This is the outer panel of a cargo door in the rounded side of an aircraft's pod. The door's flat frame carries the hinges and the eyes for the lock bolts, and shuts against a seal on the pod. The panel gives the door its shape.

From the pod's middle plane, with heights above the ground and lengths measured aft from the front edge:
- Frame: outer face at 586.5, length 1,447. Its top edge rises from about 1,540 to 1,711, and its bottom edge falls from about 545 to 511.
- A 1 mm former stands on the frame at each end, just inside the panel, and closes the door there.
- The next panels must line up across 3 mm gaps. Their widest line is about 847 out at the front, 1,118 high, and 905 out at the rear, 1,194 high. Their upper and lower edges come in to 580.
- A groove 16 wide and 2.5 deep runs along that line on both neighbours.
- A bought recessed pull, 200 × 26, sits 728 aft and 1,135 high.

Air suction reaches 4 kPa, and rain must stay out. Ten a year, with cheap tooling.

The panel bulges by up to 320 mm, but it curves mostly one way, from top to bottom. Along its length it changes slowly. That suits a laser-cut blank of 1 mm 5052, pressed to shape and then trimmed. This quarter-hard sheet still forms well and can be welded to the frame.

The curve also gives the strength. Its radius is about 700 mm, so 4 kPa of suction causes only 0.004 × 700 / 1 = 3 MPa of tension in the sheet. Where this pull of 2.8 N/mm crosses the groove, it runs up to 2.5 mm off line and bends the sheet, by up to 6 × 2.8 × 2.5 / 1² = 42 MPa. That is still far below the 160 MPa or so at which the sheet yields. A flat panel this size would need ribs.

Upper and lower edges come in to the frame's face, where they are welded. Front and rear edges are welded to the formers, and follow the neighbours' sections over their whole height. For that, the panel's section is drawn in to 580 like theirs, and trimmed where it meets the frame's face. A section that simply ended at that face, 6.5 mm further out than its neighbours, would stand about 4 mm proud near the top and bottom. The trimmed panel meets the frame 4 to 5 mm further in than such a section would, and the pieces under it have to follow. The formers' designer is asked to cut them to the same section, which takes 4 to 5 mm off their upper and lower ends. The frame's designer is asked to cut back its upper and lower edges by the same 4 to 5 mm, except at the hinges, or they would stand proud in the panel's place. They still cover the seal, which begins 9 mm in from where they lie now. The groove at the waist carries on their line and stiffens the sheet along its length.

A slot of 200 × 26 with round ends takes the pull. It lies just under the groove, where the surface is smooth.

CAD program (CadQuery, mm):

```python
"""Port door. x runs out from the pod's middle plane, y aft, and z up from the ground; the door's front edge lies at y = -2048.5."""

import cadquery as cq

BOND = 0.1
POD_X = 580
POD_FRAME_T = 3
PANEL_T = 1
POD_LINE = [(-3620, 945), (-3530, 1035), (-3350, 1120), (-2900, 1290), (-2340, 1470), (-1630, 1625), (-1180, 1685),
            (-570, 1712), (70, 1710), (550, 1645), (900, 1520), (1100, 1385), (1150, 1250), (1060, 1030), (850, 800),
            (500, 610), (0, 530), (-800, 510), (-1700, 525), (-2400, 570), (-2950, 640), (-3350, 740), (-3545, 840)]
POD_SIDE = [(-3600, 14, 940), (-3500, 58, 950), (-3300, 108, 975), (-2900, 178, 1030), (-2340, 243, 1095), (-1630, 295, 1150), (-570, 325, 1195),
            (70, 320, 1225), (550, 295, 1255), (850, 245, 1262), (1050, 150, 1262), (1130, 45, 1262)]
DOOR_Y, PANEL_GAP, HANDLE, HANDLE_AT, WAIST_BEAD = (-2050, -600), 1.5, (200, 26), (-1320, 1135), (16, 2.5)
DOOR_GAP = 3.5
DOOR_X = POD_X + DOOR_GAP + POD_FRAME_T


def smooth(rows, at):
    """The row at a place between rows, on curves that never overshoot them."""
    k = min(max(sum(row[0] <= at for row in rows) - 1, 0), len(rows) - 2)
    rate = lambda i, c: (rows[i + 1][c] - rows[i][c]) / (rows[i + 1][0] - rows[i][0])

    def slope(i, c):
        p, q = rate(max(i - 1, 0), c), rate(min(i, len(rows) - 2), c)
        return 2 * p * q / (p + q) if p * q > 0 else 0

    h = rows[k + 1][0] - rows[k][0]
    t = (at - rows[k][0]) / h
    return [(1 + 2 * t) * (1 - t) ** 2 * rows[k][c] + t * (1 - t) ** 2 * h * slope(k, c) + t * t * (3 - 2 * t) * rows[k + 1][c] + t * t * (t - 1) * h * slope(k + 1, c)
            for c in range(1, len(rows[0]))]


def bezier(spans, v):
    """The point at v on a run of cubic spans, each of four points."""
    k = min(max(int(v), 0), len(spans) - 1)
    t = v - k
    return sum((cq.Vector(p) * w for p, w in zip(spans[k], ((1 - t) ** 3, 3 * t * (1 - t) ** 2, 3 * t * t * (1 - t), t ** 3))), cq.Vector())


def even(points, start, end, count):
    """Stations from start to end, at which the list points(u) has moved on by equal steps."""
    fine = [start + (end - start) * k / 200 for k in range(201)]
    rows, run = [points(u) for u in fine], [0]
    for a, b in zip(rows, rows[1:]):
        run.append(run[-1] + sum((q - p).Length for p, q in zip(a, b)))
    return [smooth(list(zip(run, fine)), run[-1] * k / count)[0] for k in range(count + 1)]


def seam_runs():
    """The upper and the lower run of the seam, each as rows: y and z."""
    loop = cq.Edge.makeSpline([cq.Vector(0, y, z) for y, z in POD_LINE], periodic=True)
    points = [loop.positionAt(k / 400) for k in range(400)]
    rows = [(points[k % 400].y, points[k % 400].z) for k in range(-7, 408)]
    tail = rows.index(max(rows))
    nose = rows.index(min(rows[:tail]))
    return rows[nose:tail + 1], rows[rows.index(min(rows[tail:]), tail):tail - 1:-1]


SEAM_TOP, SEAM_BOTTOM = seam_runs()


def surface(y, v):
    """The outside of the pod's side; v runs from the upper seam (0) to the lower one (4)."""
    (bulge, waist), top, bottom = smooth(POD_SIDE, y), smooth(SEAM_TOP, y)[0], smooth(SEAM_BOTTOM, y)[0]
    edge, x, high, low = POD_X + BOND, POD_X + bulge, top - waist, waist - bottom
    bead = [(x - WAIST_BEAD[1] * (abs(k) < 2), y, waist - k * WAIST_BEAD[0] / 6) for k in range(-3, 4)]
    return bezier([[(edge, y, top), (POD_X + 0.45 * bulge, y, top - 0.2 * high), (x, y, waist + 0.5 * high), bead[0]], bead[:4], bead[3:],
                   [bead[-1], (x, y, waist - 0.4 * low), (POD_X + 0.55 * bulge, y, bottom + 0.16 * low), (edge, y, bottom)]], v)


def across(y, v):
    return (surface(y, v + 1e-4) - surface(y, v - 1e-4)) * 5000


def normal(y, v):
    return across(y, v).cross(surface(y + 0.01, v) - surface(y - 0.01, v)).normalized()


def section(y, depth):
    """The edges at y that lie depth under the outside; at both seams they end at the same x as the outside."""
    edges = []

    def point(v):
        out, way = normal(y, v), across(y, v)
        flat = cq.Vector(out.x, 0, out.z)
        move = flat * (-depth / flat.Length ** 2)
        return surface(y, v) + (move - way * (move.x / way.x) if v in (0, 4) else move)

    for k in range(4):
        ends = [across(y, k + 2e-4) * 0.25, across(y, k + 1 - 2e-4) * 0.25]
        edges.append(cq.Edge.makeSpline([point(k + i / 4) for i in range(5)], tangents=ends, parameters=[0.0, 1.0, 2.0, 3.0, 4.0], scale=False))
    return edges


def wire(y):
    """The closed outline of the sheet at y."""
    a, b = section(y, 0), section(y, PANEL_T)
    return cq.Wire.assembleEdges([*a, cq.Edge.makeLine(a[-1].endPoint(), b[-1].endPoint()),
                                  *b, cq.Edge.makeLine(b[0].startPoint(), a[0].startPoint())])


stations = even(lambda y: [surface(y, v) for v in (0, 2, 4)], DOOR_Y[0] + PANEL_GAP, DOOR_Y[1] - PANEL_GAP, 4)
sheet = cq.Workplane(obj=cq.Solid.makeLoft([wire(y) for y in stations]))

# it keeps its neighbours' section, and ends at the frame's face
outboard = cq.Workplane("YZ", origin=(DOOR_X + BOND, 0, 0)).rect(10000, 10000).extrude(1000)
handle = cq.Workplane("YZ").center(*HANDLE_AT).slot2D(*HANDLE).extrude(1000)

result = sheet.intersect(outboard).cut(handle)
```
